Design the dial of a pointer gauge for transformer oil, read outdoors through glass. All positions are from the pointer shaft's axis.

The dial lies in a recess 100.2 mm in diameter and 1 mm deep, on a ledge that starts at 80 mm diameter. The recess has a round notch, 4.2 mm across, centred 50 mm straight above the axis. A rubber seal presses on everything outside 91 mm diameter. The 5.96 mm shaft mustn't touch the dial. The black pointer is 35 mm long and runs 2 mm above the recess floor.

It swings 60° either side of level, on the left. We want ten equal divisions, readable to half a division, and a marked alarm zone at each end; the alarms trip about 4° before the ends. Add two filling marks, 8° above and 7° below level.

Temperatures run from -30 to +90 °C. We use 3,000 a year.

The dial is 1 mm aluminium sheet, cut by laser, so it lies flush in its recess and leaves the pointer 1 mm of clearance. It is 100 mm across, and the seal holds its outer 4.5 mm down, so it needs no screws. A 4 mm round lug at the top sits in the notch and stops it turning: 0.1 mm of play at 50 mm radius is about 0.1°, against a half division of 6°. The 7 mm centre hole clears the shaft by 0.5 mm.

Ticks stand every 12° and run from 35 to 40 mm radius, so they begin where the pointer's tip ends. Each alarm zone is a block of five lines, 6.2 mm wide in all. At the tip that is 5° either side of the end position, so the pointer is inside when the alarm trips.

The marks are engraved, the face painted white and the grooves filled with ink. The filling marks are 3.4 mm dots.

The part in FreeCAD (millimetres):

```python
"""Dial."""

from math import cos, radians, sin, tan
import FreeCAD as App
import Part
from FreeCAD import Vector

SWING = 60
DIAL_D = 100
DIAL_T = 1
DIAL_HOLE = 7
LUG_D = 4
SCALE_R, ARC_REACH, LINE_W, TICK_L, TICK_W, DIVISIONS = 40, 56.5, 1.2, 5, 0.7, 10
ZONE_IN, ZONE_OUT, ZONE_PITCH, DOT_D, DOT_R, DOT_ANGLES = 32.5, 40.5, 1.25, 3.4, 31.5, (172, 187)
GRAVER_ANGLE = 120
GRAVER_SINK = 0.5 / tan(radians(GRAVER_ANGLE / 2))  # depth of a line, per mm of its width
O, Z = Vector(0, 0, 0), Vector(0, 0, 1)


def polar(r, angle):
    return r * cos(radians(angle)), r * sin(radians(angle))


TICKS = [180 - SWING + 2 * SWING * k / DIVISIONS for k in range(DIVISIONS + 1)]
STROKES = [(angle, 0, SCALE_R - TICK_L, SCALE_R, TICK_W) for angle in TICKS[1:-1]]
STROKES += [(angle, k * ZONE_PITCH, ZONE_IN, ZONE_OUT, LINE_W) for angle in (TICKS[-1], TICKS[0]) for k in range(-2, 3)]  # alarm zones
DOTS = [polar(DOT_R, angle) for angle in DOT_ANGLES]  # filling marks


def vee(r, width):
    """The cut of the engraving point, r from the axis."""
    corners = [Vector(r - width / 2, 0, 0), Vector(r, 0, -width * GRAVER_SINK), Vector(r + width / 2, 0, 0)]
    return Part.Face(Part.makePolygon(corners + corners[:1]))


def stroke(length, width):
    depth = width * GRAVER_SINK
    groove = vee(0, width).rotated(O, Z, 90).extrude(Vector(length, 0, 0))
    half_cone = Part.makeCone(0, width / 2, depth, Vector(0, 0, -depth), Z, 180)
    start = half_cone.rotated(O, Z, 90)
    end = half_cone.rotated(O, Z, -90).translated(Vector(length, 0, 0))
    return groove.fuse(start).fuse(end).removeSplitter()


dial = Part.makeCylinder(DIAL_D / 2, DIAL_T)
lug = Part.makeCylinder(LUG_D / 2, DIAL_T, Vector(0, DIAL_D / 2, 0))
lug.rotate(Vector(0, DIAL_D / 2, 0), Z, -90)  # seam inside the dial
dial = dial.fuse(lug).removeSplitter()
dial = dial.cut(Part.makeCylinder(DIAL_HOLE / 2, DIAL_T))

for angle, side, inner, outer, width in STROKES:
    line = stroke(outer - inner, width).translated(Vector(inner, side, DIAL_T))
    dial = dial.cut(line.rotated(O, Z, angle))

arc = vee(SCALE_R, LINE_W).translated(Vector(0, 0, DIAL_T)).rotated(O, Z, 180 - ARC_REACH)
dial = dial.cut(arc.revolve(O, Z, 2 * ARC_REACH))

for x, y in DOTS:
    centre = Vector(x, y, DIAL_T)
    ring = vee((DOT_D - LINE_W) / 2, LINE_W).translated(centre)
    dial = dial.cut(ring.revolve(centre, Z, 360))
    depth = TICK_W * GRAVER_SINK
    dial = dial.cut(Part.makeCone(0, TICK_W / 2, depth, Vector(x, y, DIAL_T - depth)))

result = dial
Part.show(result)
```
